- Sits between the last joint of a robot arm and its tool flange.
- Datum: the joint's output face; depths run toward the tool, and angles counter-clockwise as seen from the joint. The joint's housing is 90 mm across, stands 0.5 mm behind that face and does not turn with it. It has a zero notch at 180°, and this part needs one to match.
- Joint: spigot 61.9 mm across and 2.5 mm long; twelve M3 screws on a 74 mm circle from 15° in 30° steps, reaching 8.5 mm deep; 3 mm dowel at 0°.
- Tool flange: 80 mm across; eight M3 screws on 68 mm from 22.5° in 45° steps, their tips 6 mm from the joint's face; two 3 mm dowels on 66 mm at 58° and 212°.
- A 58 mm circuit board hangs 1 mm off the tool side, on three M2 screws on a 52 mm circle at 67.5°, 202.5° and 337.5°. Its converter must shed heat here, through a 14 × 5 mm gap pad, short side radial, centred 25.6 mm from the axis at 270°.
- Wiring passes through the centre.
- Peak moment 70 Nm. 1,000 a year.

Screws come in from both sides, and that sets the thickness. At 11.5 mm the joint's screws use their full 8.5 mm, and the tool flange's have 5.5 mm of thread, nearly twice their diameter. The two circles are staggered, so the holes miss each other, and all twenty are tapped right through.

Aluminium 6061 is light at the far end of the arm and carries the converter's heat away. The part is round apart from its holes and the zero notch in its rim, so it is turned from hollow bar, then drilled, tapped and notched.

A recess 62 mm across and 3 mm deep centres it on the joint. The 46 mm bore passes the wiring and leaves a ring of metal behind the board for the M2 threads and the heat. Outside, it keeps the joint's 90 mm for 7.5 mm and then tapers to the flange's 80 mm, without a step. At 70 Nm the worst joint screw pulls about 2 × 70 / (12 × 0.037) = 315 N. The tool flange's eight pull harder, 2 × 70 / (8 × 0.034) = 515 N, which is still about a quarter of an M3's preload, some 2 kN at class 8.8.

CAD program (CadQuery, mm):

```python
"""Tool adapter. z is 0 on the joint's output face and rises toward the joint; the tool's side is at z = -11.5."""

import math
import cadquery as cq

EDGE = 0.4  # lead-in on pilots and seats, and break of outer edges
SPIGOT = 2.5  # length of a pilot; its recess is 0.5 deeper
BOLTS = [15 + 30 * k for k in range(12)]  # angles of the joint's screws; its dowel is at 0
PITCH = {2: 0.4, 2.5: 0.45, 3: 0.5, 4: 0.7, 5: 0.8, 6: 1, 8: 1.25, 12: 1, 14: 1, 16: 1.5}  # M12 to M16 are fine
DOWEL, DOWEL_DEPTH = 3, 5
MARK = 1.5
MARK_LENGTH = 3

WRIST_D = 90  # barrel and branch
WRIST_PILOT = 62  # of the output flange in its link
WRIST_GEAR_CIRCLE = 74
TOOL_D = 80
ADAPTER_BAND = 7.5
ADAPTER = 11.5
TOOL_SCREWS = [22.5 + 45 * k for k in range(8)]
TOOL_CIRCLE = 68
TOOL_DOWELS = [58, 212]  # two dowels locate the tool flange on the adapter
ADAPTER_BORE = 46
BUTTON_ANGLE = 180
TOOL_BOARD_CIRCLE = 52
TOOL_BOARD_SCREWS = [22.5, 157.5, 292.5]


def circle(d, angles):
    """Places on a bolt circle."""
    return [(d / 2 * math.cos(math.radians(a)), d / 2 * math.sin(math.radians(a))) for a in angles]


def turned(corners):
    """A solid turned about z from its outline of (r, z)."""
    return cq.Workplane("XZ").polyline(corners).close().revolve(360, (0, 0, 0), (0, 1, 0))


def drill_depth(size, thread):
    return thread + 3 * PITCH[size]


def tap(size, thread):
    """The shape of a blind tapped hole."""
    core, depth = (size - PITCH[size]) / 2, drill_depth(size, thread)
    return turned([(0, 0), (size / 2, 0), (size / 2, -thread), (core, -thread), (core, -depth), (0, -depth - 0.36 * core)]).val()


def ream(d, depth):
    """The shape of a blind H7 dowel hole."""
    core = d / 2 - 0.1
    return turned([(0, 0), (d / 2, 0), (d / 2, -depth), (core, -depth), (core, -depth - 1), (0, -depth - 1 - 0.36 * core)]).val()


def adapter_outline():
    bore, pilot, outside = ADAPTER_BORE / 2, WRIST_PILOT / 2, WRIST_D / 2
    floor = -SPIGOT - 0.5
    return [
        (bore, -ADAPTER + EDGE), (bore + EDGE, -ADAPTER),
        (TOOL_D / 2, -ADAPTER), (outside, -ADAPTER_BAND),
        (outside, -EDGE), (outside - EDGE, 0),
        (pilot + EDGE, 0), (pilot, -EDGE),
        (pilot, floor),
        (bore + EDGE, floor), (bore, floor - EDGE),
    ]


def make_tool_adapter():
    dowel_hole = ream(DOWEL, DOWEL_DEPTH)
    board_hole = tap(2, 4.5)

    # the joint's side
    adapter = (
        turned(adapter_outline())
        .copyWorkplane(cq.Workplane("XY"))
        .pushPoints(circle(WRIST_GEAR_CIRCLE, BOLTS) + circle(TOOL_CIRCLE, TOOL_SCREWS))
        .hole(3)
        .pushPoints(circle(WRIST_GEAR_CIRCLE, [0]))
        .cutEach(lambda place: dowel_hole.moved(place), True)
        .pushPoints(circle(WRIST_D, [BUTTON_ANGLE]))
        .hole(MARK, MARK_LENGTH)
    )

    # the tool's side, seen from below: angles run the other way
    below = cq.Plane(origin=(0, 0, -ADAPTER), xDir=(1, 0, 0), normal=(0, 0, -1))
    return (
        adapter.copyWorkplane(cq.Workplane(below))
        .pushPoints(circle(TOOL_CIRCLE - 2, [-a for a in TOOL_DOWELS]))
        .cutEach(lambda place: dowel_hole.moved(place), True)
        .pushPoints(circle(TOOL_BOARD_CIRCLE, TOOL_BOARD_SCREWS))
        .cutEach(lambda place: board_hole.moved(place), True)
    )


result = make_tool_adapter()
```
